- Keeps a rod end's ball centred between two lugs and passes the clamping force through it.
- Datum: the ball's centre, along its pin.
- Ball: flat face at 18.5 mm, 34.8 mm across, with a 30 mm bore.
- Lug: inner face at 32.5 mm.
- Pin through all of them: 29.95 mm in diameter.
- The rod end's head, 25 mm wide and 70 mm across, tilts round the ball by up to 15° and mustn't touch.
- A screw clamps the stack with 22 kN. Nothing slides on this part.
- Quantity: 240 a year, indoors.

Length and bore follow from the neighbours: 14 mm from ball to lug, and 30.1 mm to slip over the pin. The outside diameter is the real choice. It should cover the ball's 34.8 mm face, but above about 41 mm the tilted head would strike its edge. At 36 mm it covers the face and leaves about 0.7 mm at 15° of tilt.

The clamping force presses on a ring from 30.7 to 34.8 mm, about 210 mm², so 22 kN gives some 105 N/mm². Free-cutting steel bears that, and it suits a plain sleeve turned from tube, parted off and faced to length. The edges are broken by only 0.3 mm; larger chamfers would eat into the narrow contact ring.

CAD program (CadQuery, mm):

```python
"""Ball spacer; z = 0 is its end on the ball's flat face, 18.5 from the ball's centre, and z runs toward the lug."""

import cadquery as cq

LEAD_IN = 0.5
ROD_BORE = 30
ROD_BALL_W = 37
LUG_IN = 32.5
CLEVIS_SPACER = 36


def sleeve_profile(bore, outside, length, edge=LEAD_IN):
    a, b = bore / 2, outside / 2
    return [(a + edge, 0), (b - edge, 0), (b, edge), (b, length - edge), (b - edge, length), (a + edge, length), (a, length - edge), (a, edge)]


def sleeve(bore, outside, length, edge=LEAD_IN):
    return (
        cq.Workplane("XZ")
        .polyline(sleeve_profile(bore, outside, length, edge))
        .close()
        .revolve(360, (0, 0), (0, 1))
    )


BALL_SPACER = (ROD_BORE + 0.1, CLEVIS_SPACER, LUG_IN - ROD_BALL_W / 2, 0.3)

result = sleeve(*BALL_SPACER)
```
